Design the leg pair for a drone that weighs 57 kg with its load. Each aircraft has two, one under each end of the cabin, and we build one aircraft a year.

Heights are from the ground, widths from the centreline. The belly's underside is at 191.4 mm and is flat out to 150 mm each side, with a 40 mm wide frame hoop above it. Two M6 bolts pass upright through the hoop at ±55 mm. A door closes 2.8 mm beyond the hoop's outer face, and reaches down past the belly to 176 mm at the nose and 182 mm at the tail. The feet are 100 mm across and 46 mm high, with an M8 thread in the top, and stand at ±230 mm.

At touchdown each foot must take 8 J without leaving a lasting bend; the rotors still carry the weight. It lands on grass, in the wet. Nothing else is fitted in the space between belly and feet.

The leg has to be a spring, so one flat strip does the whole job: bolted under the hoop, bent down at each side, and bent level again on the feet.

It is 6 mm thick and 44 mm wide, which leaves 0.7 mm to the door with 0.1 mm of paint on the edge, and each leg tapers to 30 mm towards the foot, where the bending moment is small. I estimate 28 N/mm at a foot. Then 8 J means about 670 N and 24 mm of travel. The worst section is where the strip leaves the belly, 157 mm inboard of the foot: 670 × 157 / 264 mm³ = 400 MPa. 6061-T6 would stay bent at that stress, so the strip is 7075-T6. A drop test has to confirm it.

It is laser-cut from plate and bent four times. This alloy cracks in tight bends. Handbooks ask for an inside radius of about eight thicknesses in T6 plate this thick, so it is 48 mm; 38 mm would be just over six. In the wet, bare 7075-T6 pits and can crack under the stress that bending leaves in it, so the strip is primed and painted all over, holes too, after bending. The paint dries in air, as the oven for a powder coat would soften the alloy. Holes are 6.6 mm for the bolts and 9 mm for the feet.

CAD program (build123d, mm):

```python
"""Landing bow: 7075-T6, primed and painted all over after bending."""

from functools import cache
from math import radians, tan
from build123d import *

SKIN = 0.6
CABIN_Z = 192
FOOT_Y = 230
FOOT_H = 46
BOW_T, BOW_R, BOW_W, BOW_TIP_W = 6, 48, 44, 30  # inside radius: eight thicknesses, as 7075-T6 cracks in tight bends
BOW_SHOULDER, BOW_KNEE, BOW_END, BOW_SCREW_Y = 105, 182, 248, 55
CLEAR = {2.5: 2.9, 3: 3.4, 4: 4.5, 5: 5.5, 6: 6.6, 8: 9}


@cache
def make_landing_bow():
    top = CABIN_Z - SKIN
    line = [(0, top), (BOW_SHOULDER, top), (BOW_KNEE, FOOT_H + BOW_T), (BOW_END, FOOT_H + BOW_T)]
    slope = Vector(0, BOW_KNEE - BOW_SHOULDER, FOOT_H + BOW_T - top)
    half_bend = tan(radians(slope.get_angle(Vector(0, 1, 0)) / 2))
    under = [(y - BOW_T * half_bend * (0 < k < 3), z - BOW_T) for k, (y, z) in enumerate(line)]
    with BuildPart() as bow:
        with BuildSketch(Plane.YZ) as section:
            Polygon(*under, *line[::-1], align=None)
            for point, radius in ((line[1], BOW_R + BOW_T), (under[1], BOW_R), (line[2], BOW_R), (under[2], BOW_R + BOW_T)):
                fillet(section.vertices().sort_by_distance((*point, 0))[0], radius)
        extrude(amount=BOW_W / 2, both=True)
        with BuildSketch(Plane((0, *line[1]), x_dir=slope, z_dir=slope.cross(Vector(1, 0, 0)))):  # the leg tapers between its bends
            start, end = (BOW_R + BOW_T) * half_bend, slope.length - BOW_R * half_bend
            Polygon((start, BOW_W / 2), (end, BOW_TIP_W / 2), (2 * end, BOW_TIP_W / 2), (2 * end, BOW_W), (start, BOW_W), align=None)
            mirror(about=Plane.XZ)
        extrude(amount=BOW_END, both=True, mode=Mode.SUBTRACT)
        fillet(bow.edges().filter_by(Axis.Z).group_by(Axis.Y)[-1], 10)
        for y, size in ((BOW_SCREW_Y, CLEAR[6]), (FOOT_Y, CLEAR[8])):
            with Locations((0, y)):
                Hole(size / 2, CABIN_Z)
        mirror(about=Plane.XZ)
    return bow.part


result = make_landing_bow()
```
